A small floor robot is lifted by a handle that folds flush into its top. 200,000 a year.

Datum: the hinge axis, midway between the hinges.

- Hinges: two steel pins, 2 mm thick and knurled, 58 to 76 mm to each side.
- The bed is an arch 11.7 mm wide. Its legs span 60.3 to 71.9 mm to each side, and its front spans 38.0 to 49.7 mm ahead.
- The bed's floor is level with the axis, the top surface 6.5 mm above it. Near the hinges the bed is 6.9 mm deeper, and it ends 6.9 mm behind the axis.
- A finger scoop, 24.6 mm across, lies inside the arch at the front, 2.5 mm below the bed's floor. A fingertip needs 6 mm of height.
- Swing from flat to just past upright, stopped by the bed's rear end.
- Lifting load 13 N at the middle.

The handle must fill its bed, turn on two pins and carry 13 N. I mould it in ABS as an arch 10.2 mm wide and 6.5 mm thick, which leaves 0.4 mm outside and about 1 mm inside for the swing.

The thickness also makes the stop. Past upright, the top face of each leg meets the bed's end 6.9 mm behind the axis. The ends are rounded at 6.5 mm about the hinge so that they turn freely.

A solid bar would sink as it cools, so it is hollow underneath with 2.5 mm walls and two cross ribs. At the middle an 18 mm undercut rises 3.5 mm above the axis; with the scoop's 2.5 mm this gives the fingertip its 6 mm. There the bending moment, between the pins' outer ends, is at most 13 × 152/4 = 494 N mm, and the section of about 48 mm³ sees 10 MPa.

The pin holes are 1.98 mm, so the knurls bite. Two side pins in the mould core them.

The part in FreeCAD (millimetres):

```python
"""Handle, lying flat. The origin is on the floor under the robot's middle, +y forward and +z up; the brief's datum is at (0, 51.5, 61.5)."""

import math
import FreeCAD as App
import Part
from FreeCAD import Vector

RIB = 1.1
DRAFT = 1
FINE = 0.6  # draft of ribs, bosses and bores
SNUG = 0.02  # a moulded seat is so much under its shaft; the shaft's knurl bites deeper, and what has none is shut in
SHAFT = 2
TOP = 68
HANDLE_W = 10.2
HANDLE_X = 66.4
HANDLE_CROWN = 95.7
HANDLE_BEND = 28
HINGE_Y = 51.5
HINGE_Z = 61.5
HANDLE_H, HANDLE_WALL, HANDLE_BLEND = TOP - HINGE_Z, 2.5, 2
UNDERCUT_W = 18
UNDERCUT_Z = 65


def rect(x0, x1, y0, y1, z):
    return Part.makePolygon([Vector(x0, y0, z), Vector(x1, y0, z), Vector(x1, y1, z), Vector(x0, y1, z), Vector(x0, y0, z)])


def drafted(x0, x1, y0, y1, z0, z1, draft=DRAFT):
    """A prism that has the rectangle's outline at z0 and narrows toward z1."""
    d = abs(z1 - z0) * math.tan(math.radians(draft))
    return Part.makeLoft([rect(x0, x1, y0, y1, z0), rect(x0 + d, x1 - d, y0 + d, y1 - d, z1)], True, True)


def arch(side, tail, z):
    """The handle's plan, so far to each side of its middle line: a three-centre arch whose legs end tail behind the hinge."""
    x, rise = HANDLE_X - HANDLE_BEND, HANDLE_CROWN - HINGE_Y
    big = (x * x + rise * rise - HANDLE_BEND**2) / (2 * (rise - HANDLE_BEND))
    crown_y = HANDLE_CROWN - big
    knee = math.atan2(HINGE_Y - crown_y, x)
    end = HINGE_Y - tail
    inner, outer = HANDLE_X - side, HANDLE_X + side

    def arc(cx, cy, r, a0, a1):
        points = [Vector(cx + r * math.cos(a), cy + r * math.sin(a), z) for a in (a0, (a0 + a1) / 2, a1)]
        return Part.Arc(*points).toShape()

    def line(xa, ya, xb, yb):
        return Part.LineSegment(Vector(xa, ya, z), Vector(xb, yb, z)).toShape()

    return Part.Wire([
        line(outer, end, outer, HINGE_Y),
        arc(x, HINGE_Y, HANDLE_BEND + side, 0, knee),
        arc(0, crown_y, big + side, knee, math.pi - knee),
        arc(-x, HINGE_Y, HANDLE_BEND + side, math.pi - knee, math.pi),
        line(-outer, HINGE_Y, -outer, end),
        line(-outer, end, -inner, end),
        line(-inner, end, -inner, HINGE_Y),
        arc(-x, HINGE_Y, HANDLE_BEND - side, math.pi, math.pi - knee),
        arc(0, crown_y, big - side, math.pi - knee, knee),
        arc(x, HINGE_Y, HANDLE_BEND - side, knee, 0),
        line(inner, HINGE_Y, inner, end),
        line(inner, end, outer, end),
    ])


def drafted_arch(side, tail, z0, z1):
    d = (z1 - z0) * math.tan(math.radians(DRAFT))
    return Part.makeLoft([arch(side, tail, z0), arch(side - d, tail - d, z1)], True, True)


def handle_hollow():
    """Underneath, between the two hinge blocks; it opens toward the scoop for a fingertip."""
    hollow = drafted_arch(HANDLE_W / 2 - HANDLE_WALL, HANDLE_H, HINGE_Z, TOP - HANDLE_WALL)
    hollow = hollow.cut(drafted(-90, 90, 0, HINGE_Y + 2, TOP, HINGE_Z))
    for x in (-45, 45):
        w = (RIB + 0.2) / 2
        hollow = hollow.cut(drafted(x - w, x + w, 65, 105, TOP, HINGE_Z, FINE))
    undercut = drafted(-UNDERCUT_W / 2, UNDERCUT_W / 2, HANDLE_CROWN - HANDLE_W, HANDLE_CROWN, HINGE_Z, UNDERCUT_Z, 20)
    return hollow.fuse(undercut)


def hinge_cylinder(x, radius, length):
    return Part.makeCylinder(radius, length, Vector(x - length / 2, HINGE_Y, HINGE_Z), Vector(1, 0, 0))


def make_handle():
    handle = drafted_arch(HANDLE_W / 2, HANDLE_H + 3, HINGE_Z, TOP)

    # side view, round about the hinge
    low, high = HINGE_Z - HANDLE_H, HINGE_Z + HANDLE_H
    nose = Part.Arc(Vector(-80, HINGE_Y, high), Vector(-80, HINGE_Y - HANDLE_H, HINGE_Z), Vector(-80, HINGE_Y, low)).toShape()
    rest = Part.makePolygon([
        Vector(-80, HINGE_Y, low),
        Vector(-80, HINGE_Y, low - 1),
        Vector(-80, HINGE_Y + 60, low - 1),
        Vector(-80, HINGE_Y + 60, high + 1),
        Vector(-80, HINGE_Y, high + 1),
        Vector(-80, HINGE_Y, high),
    ])
    profile = Part.Face(Part.Wire([nose] + rest.Edges))
    handle = handle.common(profile.extrude(Vector(160, 0, 0)))

    # the long upper edges, down round the hinge ends
    edges = [e for e in handle.Edges if e.CenterOfMass.z > HINGE_Z + 2 and e.Length > HANDLE_W]
    handle = handle.makeFillet(HANDLE_BLEND, edges)

    handle = handle.cut(handle_hollow())
    w, y = (HANDLE_W - 3.4) / 2, HINGE_Y - 3.3
    for x in (-HANDLE_X, HANDLE_X):
        handle = handle.cut(drafted(x - w, x + w, y - 1.3, y + 1.3, HINGE_Z, HINGE_Z + 2.2))
    for x in (-HANDLE_X, HANDLE_X):
        handle = handle.fuse(hinge_cylinder(x, 2, HANDLE_W - 0.2))
        handle = handle.cut(hinge_cylinder(x, (SHAFT - SNUG) / 2, HANDLE_W + 1))
    return handle.removeSplitter()


result = make_handle()
Part.show(result)
```
